The padded front panel of a rolling bed has its cover turned in behind, leaving a raw edge beside the mattress. Design the piece that hides it.

Measure from the panel's centre, seen from behind. The panel is 1,956 x 280 mm.
- The cover's upper cut edge is at y = 118; the panel's top is at y = 140. The cut edge runs to x = ±956 and turns down there along both ends.
- A wooden ledge is fixed across the panel, with its top at y = -86.
- Steel corner angles begin at x = ±922 and reach up to y = 10. They must seat on bare wood.
- The box's end boards stand 2 mm behind the panel, from x = ±957 outwards, and reach up to y = 20.
- A row of staples at y = 126 goes through cover and hiding piece together.

The mattress slides against it when the bed is made. It should not show over the panel's top. One per bed, 3,000 a year.

Nothing here needs strength, only a clean surface that lies flat behind a mattress. A strip of 0.5 mm non-woven polypropylene does that. It doesn't fray, so it needs no hem, and it is cut straight from the roll.

The strip is 217 mm high and 1,940 mm wide, but only 1,842 mm wide below y = 11. There its ends stop 1 mm short of the corner angles, so no cloth gets trapped under the steel. The lower edge lies 1 mm above the ledge, which lets the ledge go on before or after it.

The upper edge is at y = 132. That laps the cover's raw edge by 14 mm and leaves 6 mm of cloth above the staples, yet stays 8 mm below the panel's top and out of sight. A plain rectangle, 1,842 mm wide all the way up, would avoid notches and could be fitted either way round, but it wouldn't hide the whole edge. It would leave the last 35 mm of the upper cut edge bare at each end, and the end cut edges bare from there down to the corner angles, as the end boards begin 1 mm outside them. So the strip widens from y = 11 upwards, which laps the end cut edges by 14 mm and clears the corner angles by 1 mm. Staples 14 mm in from the panel's ends go through cover and strip together and hold the wide part flat. The cover is 1 mm thick, so cover and strip take up 1.5 mm of the 2 mm between the panel's wood and the end boards, and a staple's crown about 0.35 mm more.

The part in FreeCAD (millimetres):

```python
"""Front backing."""

import FreeCAD as App
import Part
from FreeCAD import Vector

SKIN = 1
CLOTH = 0.5
CLOTH_IN = 8
SLAT_T = 25
FRONT_L = 1956
FRONT_H = 280
FRONT_Z = 180
BOX_L = 1914
BOX_Z = 130
ANGLE_A = 35
ANGLE_H = 120
LOW_LEDGE_L = BOX_L - 2 * (ANGLE_A + SKIN)
CASTOR_H = 69
LOW_LEDGE_TOP = CASTOR_H + SLAT_T


def above_ledge(length, top, ledge_top):
    """The backing of a long panel; heights from the panel's middle."""
    low, high = ledge_top + SKIN, top - CLOTH_IN
    return Part.makeBox(length, high - low, CLOTH, Vector(-length / 2, low, 0))


FRONT_CLOTH = (LOW_LEDGE_L, FRONT_H / 2, LOW_LEDGE_TOP - FRONT_Z)

ANGLE_TOP = BOX_Z + ANGLE_H / 2 - FRONT_Z

# Above the corner angles it widens, to lap the cover's end edges too
result = above_ledge(*FRONT_CLOTH).fuse(
    above_ledge(FRONT_L - 2 * CLOTH_IN, FRONT_H / 2, ANGLE_TOP)
).removeSplitter()
Part.show(result)
```
